Housing for the crank drive of a three-plunger water pump; 8,000 a year. Datum: shaft axis at mid-width; x along it, to the right as seen from the head, y ahead, z up, in mm.
- Bearings Ø62 × 17 at |x| 51–68. Covers at |x| 75: spigot Ø62.45 × 6.8, M8 on a 55 square.
- Crossheads Ø27.95 at x 0, ±35, moving within y 37–98.5; 900 N up or down. Rods sweep z ±44.5.
- Rod seals 20 × 30 × 7 at y 102–109.
- Head at y 131.5: M8 at x ±17.5, ±52.5, z ±18.5; 10.9 kN forward per cylinder. Seal cases (flange Ø34.6, ring Ø30.9 × 3) push back 4.8 kN each and drip.
- Rear cover at y −45: M6 at (±50.5, −45), (±53, 41.5).
- Filler M20 × 1.5 at x −17.5, y 75; taper plug M12 × 1.5, left.
- Mounting plate z −70: M8 at x ±40, y 104.5, −20.5.
- Rails at |x| 48: M8 through-bolts at y 94, −31, z −62; 7.5 kN.
- Splash oil inside, spray outside.

The case must hold bearings, guides and seals in line while the head pulls and the seal cases push. Die-cast aluminium A380 forms the walls (mostly 3.5 to 5.5 mm), ribs and pockets in one piece; powder coat protects the outside.

The bearing seats are bored right through in one line. Each 28 mm guide is bored from the front together with its oil-seal seat, so plunger and seal share an axis. The guides run from y 46 to 99, open at the sides for the rod's fork and the oil. With only 0.05 mm of clearance they must keep their distance, so partitions, 2.5 mm thick at the rear edge, tie roof to floor between the cylinders.

The rear is open for fitting rods and caps. An 11 mm wide slot below and behind each seal case lets drips out. Two 4 mm cross ribs beside each rail bolt carry its pull between the legs. The one ahead of the rear bolt is arched.

The model, in FreeCAD:

```python
"""Crankcase. The origin, x and z are the brief's, but y points to the rear here: places ahead of the shaft have a negative y."""

import FreeCAD as App
import Part
from FreeCAD import Vector
from math import radians, sin, tan

SHAFT_HEIGHT = 107
PITCH = 35
CYLINDERS = (-PITCH, 0, PITCH)
DRAFT = 1.5
LEAN = tan(radians(DRAFT))
LEAD_IN = 0.4  # of a bore that a seal is pushed into, at 30 degrees
M12_TAPER = (12, 1.5, 10.2)  # DIN 158
M20_FINE = (20, 1.5, 18.5)
CASE_REAR, CASE_NOSE, CASE_FRONT = 45, 112, 131.5
CASE_HALF, CASE_FLOOR, SKIRT_HALF, WINDOW_TOP = 57.5, -50, 49.3, -47.5
ROOF_REAR, ROOF_BREAK, ROOF_NOSE, ROOF_R, ROOF_HALF = 50, (65, 48.5), 29.5, 800, 47.5
SIDE_TOP, SIDE_BOTTOM, SKIRT_TOP = (21, 30.5), -28.5, (-44, -32.5)  # creases of the side wall; pairs are at the rear and at the nose
FLOOR_BREAK, FLOOR_NOSE = 62, -32
WALL, ROOF_WALL, MOUTH_HALF = 4, 3.5, 54.5
FLANGE_HALF, FLANGE_LENGTH, FLANGE_R, FLANGE_CORNERS = 60, 20, 7, (47.5, -51.5)
BLOCK_HALF, BLOCK_HEIGHT, BLOCK_REAR, BLOCK_BLEND = 59, 26.5, 109, 8
BOSS_FACE, BOSS_HALF, BOSS_CORNER, BOSS_BLEND = 75, 36, 7.5, 5
FILLER_AT, FILLER_TOP, FILLER_D = (-PITCH / 2, -75), 57.5, 30
SIDE_PLUG_AT = (-93, -12.5)
FOOT_Z, FOOT_D, LEG_FACE, LEG_THICK = -70, 16, 48, 5
FEET = [(x, y) for x in (-40, 40) for y in (-104.5, 20.5)]  # M8, 80 across
STRUT_T, STRUT_AT, ARCH = 4, 7, (27, 32, -62)  # two cross ribs reach down beside each rail bolt and carry its pull; the one ahead of the rear bolt is arched (half widths above and below, height)
GUIDE_D, GUIDE_REAR, GUIDE_END, ROOM_END = 28, 46, 99, 107  # the axis of the crosshead pin stays inside the guide
GUIDE_W, GUIDE_GAP, GUIDE_WALL, GUIDE_DRAFT = 18, 26, 3.5, 1.3  # at the rear end of a guide; the fork runs in the gap
PARTITION_T = 2.5  # at its rear edge; a partition between the cylinders ties roof to floor and keeps the guides apart under load
OIL_SEAL_D, OIL_SEAL_AT, SEAL_WIDTH, POCKET_D = 30, 102, 7, 31  # rod seal 20 x 30 x 7, which passes freely through the pocket before its seat
POCKET_DEPTH = CASE_FRONT - OIL_SEAL_AT - SEAL_WIDTH - 1
HEAD_SCREWS = [(i * PITCH / 2, z) for z in (18.5, -18.5) for i in (-3, -1, 1, 3)]
COVER_SQUARE = 55
COVER_SCREWS = [(a * COVER_SQUARE / 2, b * COVER_SQUARE / 2) for a, b in ((1, 1), (-1, -1), (1, -1), (-1, 1))]
REAR_SCREWS = [(s * x, z) for s in (-1, 1) for x, z in ((50.5, -45), (53, 41.5))]
HEAD_SCREW_HOLE, COVER_SCREW_HOLE = ((8, 16), (6.8, 18.5)), ((8, 14.5), (6.8, 18))
REAR_SCREW_HOLE, FOOT_HOLE = ((6, 13.5), (5, 15.5)), ((8, 13), (6.8, 19))
FILLER_HOLE = ((25, 1.5), (20.5, 3.5), (M20_FINE[0], 13), (M20_FINE[2], 24))  # O-ring recess, relief, M20 x 1.5
SIDE_PLUG_HOLE, SIDE_BOSS = ((M12_TAPER[0], 10.8),), (7.2, 17)  # M12 x 1.5 taper; depth and height of its boss
BEARING_D = 62
BEARING_SEAT = BEARING_D - 0.02
REGISTER = (62.5, 7)  # the cover's bore, which the bearing passes freely
RAIL_HEIGHT = 54
RAIL_AT = 31.5
RAIL_HOLE_D = 9
RAIL_HOLE_Z = 45
RAIL_BOLT = 62.5
RAIL_BOLTS = [(-RAIL_AT + s * RAIL_BOLT, RAIL_HOLE_Z - SHAFT_HEIGHT) for s in (-1, 1)]

XY = App.Rotation()
XZ = App.Rotation(Vector(1, 0, 0), 90)  # its normal points to -y
YZ = App.Rotation(Vector(1, 1, 1), 120)


def rounded(points, plane=XY, at=(0, 0, 0)):
    """A closed outline through (u, v) corners on a plane; a third number rounds that corner."""
    corners = []
    for i, (u, v, *radius) in enumerate(points):
        corner = Vector(u, v, 0)
        if not radius:
            corners.append([corner])
            continue
        r = radius[0]
        back = (Vector(*points[i - 1][:2]) - corner).normalize()
        ahead = (Vector(*points[(i + 1) % len(points)][:2]) - corner).normalize()
        half = back.getAngle(ahead) / 2
        middle = (back + ahead).normalize() * (r / sin(half) - r)
        corners.append([corner + back * (r / tan(half)), corner + middle, corner + ahead * (r / tan(half))])
    start = corners[0][-1]
    edges = []
    for first, *arc in corners[1:] + corners[:1]:
        edges.append(Part.LineSegment(start, first).toShape())
        start = first
        if arc:
            edges.append(Part.Arc(first, *arc).toShape())
            start = arc[-1]
    wire = Part.Wire(edges)
    wire.Placement = App.Placement(Vector(*at), plane)
    return wire


def mirrored(half):
    """A whole outline from its right half."""
    return [*half, *[(-u, *rest) for u, *rest in reversed(half) if u]]


def turned(profile, at=(0, 0, 0), along=(0, 0, 1), x_dir=None):
    """A (radius, height) profile revolved about a main axis; its seam lies toward x_dir."""
    at, along = Vector(*at), Vector(*along)
    x_dir = Vector(*x_dir).normalize() if x_dir else Vector(along.y, along.z, along.x)
    points = [at + x_dir * r + along * h for r, h in profile]
    return Part.Face(Part.makePolygon([*points, points[0]])).revolve(at, along, 360)


def drafted(outline, plane, at, depth, draft):
    """A body along the plane's normal that narrows by the draft angle; outline draws it, grown by an amount."""
    ends = []
    for d in (0, depth):
        end = outline(-abs(d) * tan(radians(draft)))
        place = App.Placement(Vector(*at) + plane.multVec(Vector(0, 0, d)), plane)
        end.Placement = place.multiply(end.Placement)
        ends.append(end)
    return Part.makeLoft(ends, True)


def rectangle(width, height):
    """A rectangle for a drafted body."""
    return lambda grow: rounded(mirrored([(width / 2 + grow, height / 2 + grow), (width / 2 + grow, -height / 2 - grow)]))


def circle(radius):
    """A circle for a drafted body."""
    return lambda grow: Part.Wire([Part.makeCircle(radius + grow)])


def slot(length, width, angle=0):
    """A slot for a drafted body."""
    def outline(grow):
        half, r = (length - width) / 2, width / 2 + grow
        wire = Part.Wire([
            Part.LineSegment(Vector(-half, -r, 0), Vector(half, -r, 0)).toShape(),
            Part.Arc(Vector(half, -r, 0), Vector(half + r, 0, 0), Vector(half, r, 0)).toShape(),
            Part.LineSegment(Vector(half, r, 0), Vector(-half, r, 0)).toShape(),
            Part.Arc(Vector(-half, r, 0), Vector(-half - r, 0, 0), Vector(-half, -r, 0)).toShape(),
        ])
        return wire.rotated(Vector(0, 0, 0), Vector(0, 0, 1), angle)

    return outline


def drilled(at, along, steps, point=0):
    """The room of a stepped hole; with point, it ends in the cone of a 140 degree drill."""
    profile, start = [(0, 0)], 0
    for d, depth in steps:
        profile += [(d / 2, start), (d / 2, depth)]
        start = depth
    return turned([*profile, (0, start + point * d / 2 * tan(radians(20)))], at, along)


def lead_in(at, along, d, depth=0):
    """The room of the chamfer where a bore of diameter d begins."""
    end = depth + LEAD_IN / tan(radians(30))
    return turned([(0, depth), (d / 2 + LEAD_IN, depth), (d / 2, end), (0, end)], at, along)


def roof():
    """All that lies under the crowned roof and its sloping nose."""
    fall, axis = (ROOF_REAR - ROOF_BREAK[1]) / (CASE_REAR + ROOF_BREAK[0]), ROOF_REAR - ROOF_R
    points = [(CASE_REAR + 10, -70), (CASE_REAR + 10, ROOF_REAR + 10 * fall), (-ROOF_BREAK[0], ROOF_BREAK[1], 25), (-CASE_NOSE + ROOF_NOSE * LEAN, ROOF_NOSE, 5), (-CASE_NOSE - 70 * LEAN, -70)]
    body = Part.Face(rounded(points, YZ)).revolve(Vector(0, 0, axis), Vector(0, 1, 0), 14)
    return body.rotated(Vector(0, 0, axis), Vector(0, 1, 0), -7)


def hull(inset=0):
    """The crankcase's floor rises toward the nose, and its roof falls; inset gives the floor and roof of the oil chamber."""
    fall, top = (ROOF_BREAK[1] - ROOF_NOSE) / (CASE_NOSE - ROOF_BREAK[0]), ROOF_NOSE - 1.2 * inset
    points = [(60, -60), (-FLOOR_BREAK, -60), (-FLOOR_BREAK, CASE_FLOOR + inset), (-CASE_NOSE - FLOOR_NOSE * LEAN, FLOOR_NOSE + inset), (-CASE_NOSE, 0),
              (-CASE_NOSE, top), (60, top + (60 + CASE_NOSE) * fall)]
    return Part.Face(rounded(points, YZ, (-70, 0, 0))).extrude(Vector(140, 0, 0))


def case_half(outline, creases, limit):
    """The crankcase's body above or below the shaft; one crease of its outline rises from the rear to the nose."""
    ends = [rounded(mirrored(outline(z)), XZ, (0, y, 0)) for y, z in zip((CASE_REAR + 1, -CASE_NOSE - 1), creases)]
    return Part.makeLoft(ends, True, True).common(limit)


def block_outline(half):
    """The seat of the head."""
    corner = half - BLOCK_HEIGHT * LEAN
    return mirrored([(corner, BLOCK_HEIGHT, 6), (half, 0), (corner, -BLOCK_HEIGHT, 6)])


def mouth(grow=0):
    """The outline of the crankcase's rear opening."""
    side, top, low = MOUTH_HALF, ROOF_REAR - ROOF_WALL, CASE_FLOOR + WALL
    corner = top - 43 ** 2 / 2 / ROOF_R
    points = [(-43, corner), (-side, 25), (-side, -27), (-41.5, low), (41.5, low), (side, -27), (side, 25), (43, corner)]
    sides = Part.makePolygon([Vector(u, v, 0) for u, v in points])
    crown = Part.Arc(Vector(43, corner, 0), Vector(0, top, 0), Vector(-43, corner, 0)).toShape()
    # in by the corner radius and out again, which rounds the corners
    inner = Part.Wire([*sides.Edges, crown]).makeOffset2D(-6)
    return inner.makeOffset2D(6 + grow).Wires[0]


def flange_outline():
    """The rear flange and its cover, before the roof's crown is cut on them."""
    side = FLANGE_HALF - 50 * LEAN
    return mirrored([(0, ROOF_REAR + 6), (side, FLANGE_CORNERS[0], FLANGE_R), (FLANGE_HALF, 0), (side, FLANGE_CORNERS[1], FLANGE_R)])


def boss_outline():
    """The bearing boss and its cover: a square with cut corners."""
    near = BOSS_HALF - BOSS_CORNER
    return mirrored([(near, BOSS_HALF, 2), (BOSS_HALF - 0.2, near, 2), (BOSS_HALF - 0.2 + near * LEAN, 0), (BOSS_HALF - 0.2, -near, 2), (near, -BOSS_HALF, 2)])


def crankcase_room():
    """The oil chamber. Each crosshead runs between two bored guides on ribs, open at the sides for the fork and the oil."""
    room = drafted(mouth, XZ, (0, CASE_REAR, 0), CASE_REAR + ROOM_END, 0.8).common(hull(WALL + 0.5))
    for s in (-1, 1):  # the lower corners rise with the skirt
        room = room.cut(Part.makeCylinder(200, 100, Vector(s * MOUTH_HALF, 0, -27), Vector(s * 0.82, -0.04, -0.57)))
    back, face, rib = GUIDE_D / 2 + GUIDE_WALL, GUIDE_GAP / 2, GUIDE_WALL / 2
    length = CASE_NOSE - GUIDE_REAR
    walls = []
    for x in CYLINDERS:
        for s in (-1, 1):
            def guide(grow):
                half = [(GUIDE_W / 2 + grow, face - grow), (GUIDE_W / 2 + grow, back + grow), (rib + grow, back + grow), (rib + grow, ROOF_REAR + grow)]
                return rounded(mirrored([(u, s * v) for u, v in half]))

            walls.append(drafted(guide, XZ, (x, -GUIDE_REAR, 0), length, -GUIDE_DRAFT))
        housing = OIL_SEAL_D / 2 + 3
        walls.append(turned([(0, GUIDE_END), (housing, GUIDE_END), (housing + 0.3, CASE_NOSE), (0, CASE_NOSE)], (x, 0, 0), (0, -1, 0), (1, 0, 0)))
    for x in (-PITCH / 2, PITCH / 2):  # partitions between the cylinders
        walls.append(drafted(rectangle(PARTITION_T, 2 * ROOF_REAR), XZ, (x, -GUIDE_REAR, 0), length, -GUIDE_DRAFT))
    # web from wall to wall
    walls.append(drafted(rectangle(2 * CASE_HALF, 14), XZ, (0, -GUIDE_END, 0), CASE_NOSE - GUIDE_END, -DRAFT))
    # it joins the side plug's boss
    walls.append(drafted(rectangle(14, 14), XZ, (10 - CASE_HALF, -GUIDE_END, -7), CASE_NOSE - GUIDE_END, -DRAFT))
    # boss behind the side plug
    walls.append(drafted(rectangle(2 * SIDE_BOSS[0], SIDE_BOSS[1]), XZ, (-CASE_HALF, SIDE_PLUG_AT[0] + SIDE_BOSS[1] / 2, SIDE_PLUG_AT[1]), SIDE_BOSS[1] + 8, -DRAFT))
    return room.cut(walls)


def crankcase_outside():
    """The solid outer form."""
    wall = lambda z: CASE_HALF - abs(z) * LEAN
    upper = case_half(lambda z: [(ROOF_HALF, ROOF_REAR + 1), (wall(z), z, 8), (CASE_HALF, 0)], SIDE_TOP, roof())
    along_roof = App.BoundBox(-60, -20, 45, 60, 20, 55)
    upper = upper.makeFillet(4, [e for e in upper.Edges if along_roof.isInside(e.CenterOfMass)])
    skirt = lambda z: SKIRT_HALF + (z - SKIRT_TOP[1]) * LEAN
    lower = case_half(lambda z: [(CASE_HALF, 0), (wall(SIDE_BOTTOM), SIDE_BOTTOM, 3), (skirt(z) - 0.1, z), (skirt(WINDOW_TOP) - 0.1, WINDOW_TOP), (41, CASE_FLOOR)], SKIRT_TOP, hull())
    body = upper.fuse(lower).cut(Part.makeBox(200, 10, 200, Vector(-100, CASE_REAR, -100)))

    # rear flange
    front = CASE_REAR - FLANGE_LENGTH
    side = [(60, 65), (60, -65), (front + 65 * LEAN, -65), (front, 0), (front + 65 * LEAN, 65)]
    flange = Part.Face(rounded(flange_outline(), XZ, (0, CASE_REAR, 0))).extrude(Vector(0, -FLANGE_LENGTH - 5, 0))
    flange = flange.common(Part.Face(rounded(side, YZ, (-70, 0, 0))).extrude(Vector(140, 0, 0))).common(roof())
    body = body.fuse(flange)

    # filler, blended into the roof
    foot = FILLER_D / 2 + 0.7
    x, y = FILLER_AT
    body = body.fuse(turned([(0, 30), (foot, 30), (foot - (FILLER_TOP - 30) * LEAN, FILLER_TOP), (0, FILLER_TOP)], (x, y, 0), (0, 0, 1), (0, 1, 0)))
    around = App.BoundBox(x - foot - 1, y - foot - 1, 30, x + foot + 1, y + foot + 1, FILLER_TOP - 1)
    body = body.makeFillet(2, [e for e in body.Edges if around.isInside(e.BoundBox)])

    # bearing bosses
    body = body.fuse(Part.Face(rounded(boss_outline(), YZ, (-BOSS_FACE, 0, 0))).extrude(Vector(2 * BOSS_FACE, 0, 0)))
    ahead = App.BoundBox(-CASE_HALF - 1, -BOSS_HALF - 1, -20, CASE_HALF + 1, -BOSS_HALF + 1, 20)
    body = body.makeFillet(BOSS_BLEND, [e for e in body.Edges if ahead.isInside(e.CenterOfMass)])

    # seat of the head, which grows out of the side walls
    sections = ((BLOCK_REAR - BLOCK_BLEND, CASE_HALF - 0.5), (BLOCK_REAR, BLOCK_HALF), (CASE_FRONT, BLOCK_HALF))
    body = body.fuse(Part.makeLoft([rounded(block_outline(half), XZ, (0, -y, 0)) for y, half in sections], True, True))

    for s in (-1, 1):
        # slim rib along the side
        body = body.fuse(turned([(0, BOSS_HALF), (1.2, BOSS_HALF), (2.1, BLOCK_REAR + 2), (0, BLOCK_REAR + 2)], (s * (CASE_HALF - 0.8), 0, 0), (0, -1, 0), (-s, 0, 0)))
        # legs
        side = [(CASE_REAR, -36), (CASE_REAR, FOOT_Z), (12, FOOT_Z), (-3, WINDOW_TOP, 3), (-67, WINDOW_TOP, 3), (-90, FOOT_Z), (FEET[0][1], FOOT_Z), (FEET[0][1] - 1, -22), (-BOSS_HALF, -32)]
        outer = skirt(FOOT_Z)
        end = [(s * outer, FOOT_Z), (s * (outer + 50 * LEAN), FOOT_Z + 50), (s * (outer - LEG_THICK - 50 * LEAN), FOOT_Z + 50), (s * (outer - LEG_THICK), FOOT_Z)]
        legs = Part.Face(rounded(side, YZ, (-60, 0, 0))).extrude(Vector(120, 0, 0))
        body = body.fuse(legs.common(Part.Face(rounded(end, XZ, (0, 120, 0))).extrude(Vector(0, -240, 0))))

    for (y, _), top in zip(RAIL_BOLTS, (-30, CASE_FLOOR + 2)):  # cross ribs
        for s in (-1, 1):
            body = body.fuse(drafted(rectangle(2 * LEG_FACE - LEG_THICK, STRUT_T), XY, (0, y + s * STRUT_AT, FOOT_Z + 2), top - FOOT_Z - 2, -DRAFT))
    arch = rounded(mirrored([(ARCH[0], ARCH[2], 8), (ARCH[1], FOOT_Z)]), XZ)
    body = body.cut(Part.Face(arch).extrude(Vector(0, RAIL_BOLTS[1][0], 0)))

    for x, y in FEET:
        top = -25 if y < 0 else -45
        body = body.fuse(turned([(0, FOOT_Z), (FOOT_D / 2 - 0.7, FOOT_Z), (FOOT_D / 2 - 0.7 + (top - FOOT_Z) * LEAN, top), (0, top)], (x, y, 0), (0, 0, 1), (x, 0, 0)))
    return body


def crankcase_drains():
    """Leakage drips out below and behind each seal case."""
    return [drafted(slot(36, 11, 90), XY, (x, -CASE_FRONT - 2, -BLOCK_HEIGHT - 1), 7, 3) for x in CYLINDERS]


def crankcase_pockets():
    """Heavy places of the head's seat and the front feet are cored from the front."""
    front, depth = -CASE_FRONT - 1, ROOM_END + WALL - CASE_FRONT - 1
    pockets = []
    for x in CYLINDERS:
        pockets += [drafted(slot(21, 5.8), XZ, (x, front, z), depth, 2) for z in (BLOCK_HEIGHT - 5.5, 5.5 - BLOCK_HEIGHT)]
        pockets.append(drafted(rectangle(8, 10), XZ, (x, front, -POCKET_D / 2), depth, 2))  # notch to the drain
    for x, z in ((PITCH / 2, 9.5), (BLOCK_HALF - 5, 9)):
        pockets += [drafted(circle(2.3), XZ, (a * x, front, b * z), depth, 2) for a in (-1, 1) for b in (-1, 1)]

    def foot(grow):
        return rounded(mirrored([(5 + grow, 8.5 + grow, 3 + grow), (5 + grow, -8.5 - grow, 3 + grow)]))

    return pockets + [drafted(foot, XZ, (x, front, -44), -31, 2) for x, y in FEET if y < 0]


def boss_pockets(s):
    """Cored holes beside the screws of a bearing cover."""
    places = [(a * y, b * z) for y, z in ((BOSS_HALF - 5, 18.5), (18.5, BOSS_HALF - 5)) for a in (-1, 1) for b in (-1, 1)]
    return [drafted(circle(2.5), YZ, (s * (BOSS_FACE + 1), y, z), -s * 18, 2) for y, z in places]


def flange_pockets():
    """Cored holes beside the screws of the rear cover."""
    return [turned([(0, -1), (2.3, -1), (1.7, 17), (0, 17)], (s * x, CASE_REAR, z), (0, -1, 0)) for s in (-1, 1) for x, z in ((55, -35.5), (55.3, 34))]


def make_crankcase():
    cores = [*crankcase_room().Solids, *crankcase_drains(), *crankcase_pockets(), *boss_pockets(-1), *boss_pockets(1), *flange_pockets()]
    case = crankcase_outside().cut(cores)

    holes = [drilled((-BOSS_FACE, 0, 0), (1, 0, 0), [(BEARING_SEAT, 2 * BOSS_FACE)]), drilled((*FILLER_AT, FILLER_TOP), (0, 0, -1), FILLER_HOLE),
             drilled((-CASE_HALF, *SIDE_PLUG_AT), (1, 0, 0), SIDE_PLUG_HOLE)]
    for s in (-1, 1):
        holes += [drilled((s * BOSS_FACE, 0, 0), (-s, 0, 0), [REGISTER]), lead_in((s * BOSS_FACE, 0, 0), (-s, 0, 0), REGISTER[0])]
    guide = [(POCKET_D, POCKET_DEPTH), (OIL_SEAL_D, CASE_FRONT - OIL_SEAL_AT), (GUIDE_D, CASE_FRONT - GUIDE_REAR + 1)]
    for x in CYLINDERS:
        holes += [drilled((x, -CASE_FRONT, 0), (0, 1, 0), guide), lead_in((x, -CASE_FRONT, 0), (0, 1, 0), OIL_SEAL_D, POCKET_DEPTH)]
    holes += [drilled((x, -CASE_FRONT, z), (0, 1, 0), HEAD_SCREW_HOLE, 1) for x, z in HEAD_SCREWS]
    holes += [drilled((x, CASE_REAR, z), (0, -1, 0), REAR_SCREW_HOLE, 1) for x, z in REAR_SCREWS]
    holes += [drilled((s * BOSS_FACE, y, z), (-s, 0, 0), COVER_SCREW_HOLE, 1) for y, z in COVER_SCREWS for s in (-1, 1)]
    holes += [drilled((x, y, FOOT_Z), (0, 0, 1), FOOT_HOLE, 1) for x, y in FEET]
    holes += [drilled((-60, y, z), (1, 0, 0), [(RAIL_HOLE_D, 120)]) for y, z in RAIL_BOLTS]
    case = case.cut(holes)

    for s in (-1, 1):  # pads for the rails
        case = case.cut(Part.makeBox(10, 260, 25, Vector(s * (LEG_FACE + 5) - 5, -130, RAIL_HEIGHT - SHAFT_HEIGHT + 0.5 - 25)))
    return case.removeSplitter()


result = make_crankcase()
Part.show(result)
```
